A signal lead enters a motor's plastic cover, and one small part has to seal it and hold it.

- The lead's jacket is round, 6 mm across.
- Socket in the cover: 9 mm across, 6 mm deep at its wall. Its floor is the cone of a 118° drill, and a 6.4 mm hole for the lead goes on from there.
- A clamp closes the socket with a flat-ended nose, 7.6 mm across at its end, that enters by 1.2 mm.
- It must keep out a hose jet (IP66) and hold the lead against a 60 N pull.
- Temperature about 100 °C for the motor's life; 100,000 a year.
- The lead is threaded through before the clamp is screwed down.

Sealing and grip both come from pressure on the jacket, so the part is a thick rubber sleeve, larger than its room in every direction. Silicone of 70 Shore A keeps its spring at 100 °C, and compression moulding suits a plain ring.

Free, it is 9.2 across with a 5.6 hole. Socket and jacket squeeze the wall from 1.8 to 1.5, a sixth. At the socket wall's radius it is 5.2 long where the nose leaves 4.8, so closing the clamp adds pressure. The inner end is a cone that matches the drilled floor, with a small flat round the hole.

At an estimated 2 MPa on π x 6 x 4.8 = 90 mm² of jacket, and a friction of 0.5, it holds about 90 N against the 60 asked.

Rubber doesn't shrink, and there is about 30% more of it than the room under the nose takes. The rest must go beside the nose and into the jacket, so the closing force has to be tried.

The model, in CadQuery:

```python
"""Encoder bush. Drawn free. Socket and cable squeeze its wall by a sixth, and the nose shortens it: about 2 MPa on 5 mm of jacket hold 90 N"""

import math
import cadquery as cq

LEAD = 0.4
CLAMP_NOSE = 1.2
GLAND_D = 9
GLAND_L = 6
GLAND_GRIP, GLAND_PRESS = 0.2, 0.4  # the bush is so much wider than its socket, and longer than its room under the nose
DRILL_POINT = 118
ENCODER_CABLE = 6
CABLE_GRIP = 0.4  # a bush's hole is so much smaller than its cable


def lean(height, angle):
    return height * math.tan(math.radians(angle))


def gland_floor(r):
    """How much deeper the drill's cone lies at that radius than at the socket's wall."""
    return lean(GLAND_D / 2 - r, 90 - DRILL_POINT / 2)


rim, bore, top = (GLAND_D + GLAND_GRIP) / 2, (ENCODER_CABLE - CABLE_GRIP) / 2, GLAND_L - CLAMP_NOSE + GLAND_PRESS

result = (
    cq.Workplane("XZ")
    .polyline([
        (bore, -gland_floor(bore + LEAD)),
        (bore + LEAD, -gland_floor(bore + LEAD)),
        (rim, -gland_floor(rim)),
        (rim, top),
        (bore, top),
    ])
    .close()
    .revolve(360, (0, 0), (0, 1))
)
```
